- Housing of a rotating joint for 3,000 bar water at the foot of a jetting lance; 40 a year.
- Datum: its lower end, z up.
- Outside: a split sleeve grips 55 mm up to z 61; above that it stands inside a 45 mm tube, which the sleeve also grips, up to z 114. Leaks can get out only on the +x side: through the tube's holes, 6 mm at z 84 and 4 mm at z 97, and then the sleeve's 2 mm slit.
- Two thrust bearings, 40 mm outside, z 10 to 34; a brake sleeve, 40 mm, to z 60; a bearing, 35 mm, z 60 to 70; a lip seal 10 x 19 x 7 from z 74. A nut closes the lower end.
- A 10 mm spindle neck passes upward.
- Above: a 24 mm sealing disc rests at z 92. An M30 x 2 inlet nut presses it with 55 kN.
- The spindle pushes 5.9 kN down on the lower nut.
- Leakage of up to 1 l/min must drain before the lip seal; the joint at z 97 must be vented.

The body holds the joint together but should never hold pressure, so I give every leak a way out. A 5 mm drain leaves just above the lip seal, and a 3 mm vent leaves level with the sealing disc's upper face.

It is turned from 420 stainless, with all bearing seats bored from the lower end in one setting. They step down from 40 to 35 to 19 mm, so everything on the dry side goes in from below. An M44 x 1.5 thread there takes the closing nut.

Between the wet side and the bearings stands a web 11 mm thick with a 12 mm bore. It carries the inlet nut's 55 kN. Above it the neck is in tension: at the thread relief, 44 mm outside and 30.4 inside, that makes 69 MPa. Two flats, 41 mm apart at the top, hold the body while the nut is tightened.

CAD program (FreeCAD, mm):

```python
"""Swivel body."""

import math
import FreeCAD as App
import Part
from FreeCAD import Vector

ARM_D = 55
LANCE_BOTTOM = -213
SLEEVE_BOTTOM = -274
SWIVEL_STEP, SWIVEL_NECK, SWIVEL_TOP, SWIVEL_FLATS = LANCE_BOTTOM - SLEEVE_BOTTOM, 44, 133, (41, 26)
THRUST_Z, THRUST_SIZE, UPPER_Z, UPPER_SIZE, LIP_Z, LIP_SIZE = (10, 22), (17, 40, 12), 60, (17, 35, 10), 74, (10, 19, 7)  # sizes: bore, outside, width
COLLAR_Z, WEB_LOW, WEB_TOP, WEB_BORE = UPPER_Z + UPPER_SIZE[2], LIP_Z + LIP_SIZE[2], 92, 12
BACKUP_D, BACKUP_TOP, NUT_THREAD_D, NUT_LOW = 24, 97, 30, 107
DRAINS = ((5, WEB_LOW + 3), (3, BACKUP_TOP))  # diameter and height of drain and vent
SWIVEL_BODY = ([(ARM_D - 0.02, 0, 0.5), (ARM_D - 0.02, SWIVEL_STEP, 0.5), (SWIVEL_NECK, SWIVEL_STEP), (SWIVEL_NECK, SWIVEL_TOP, 1)],
               [(44, 0), (44, 7), (44.4, 7), (44.4, THRUST_Z[0]), (THRUST_SIZE[1], THRUST_Z[0], 0.5), (THRUST_SIZE[1], UPPER_Z), (UPPER_SIZE[1], UPPER_Z, 0.5), (UPPER_SIZE[1], COLLAR_Z),
                (31, COLLAR_Z), (31, LIP_Z), (LIP_SIZE[1], LIP_Z, 0.5), (LIP_SIZE[1], WEB_LOW), (WEB_BORE, WEB_LOW), (WEB_BORE, WEB_TOP), (BACKUP_D, WEB_TOP),
                (BACKUP_D, NUT_LOW - 4, 0.5), (NUT_THREAD_D + 0.4, NUT_LOW - 4), (NUT_THREAD_D + 0.4, NUT_LOW), (NUT_THREAD_D, NUT_LOW), (NUT_THREAD_D, SWIVEL_TOP)])


def chamfered(parts):
    """A turned section's outline as (radius, z) points, with the chamfers cut."""
    outside, inside = parts
    loop = [(p[0] / 2, p[1], p[2] if len(p) > 2 else 0) for p in (*outside, *inside[::-1])]
    cut = []
    for k, (r, z, c) in enumerate(loop):
        ways = [(n[0] - r, n[1] - z) for n in (loop[k - 1], loop[(k + 1) % len(loop)])]
        cut += [(r + c * a / math.hypot(a, b), z + c * b / math.hypot(a, b)) for a, b in ways] if c else [(r, z)]
    return cut


def section(parts):
    """The face that a turned piece is revolved from."""
    points = [Vector(r, 0, z) for r, z in chamfered(parts)]
    return Part.Face(Part.makePolygon(points + points[:1]))


def flats_waste(flats, z, height):
    """What the mill takes off a round to leave two flats for a spanner."""
    waste = Part.makeCylinder(flats, height, Vector(0, 0, z))
    return waste.cut(Part.makeBox(flats, 3 * flats, height, Vector(-flats / 2, -1.5 * flats, z)))


flats, height = SWIVEL_FLATS
body = section(SWIVEL_BODY).revolve(Vector(0, 0, 0), Vector(0, 0, 1), 360)
body = body.cut(flats_waste(flats, SWIVEL_TOP - height, height))
for d, z in DRAINS:
    body = body.cut(Part.makeCylinder(d / 2, ARM_D / 2, Vector(0, 0, z), Vector(1, 0, 0)))

result = body
Part.show(result)
```
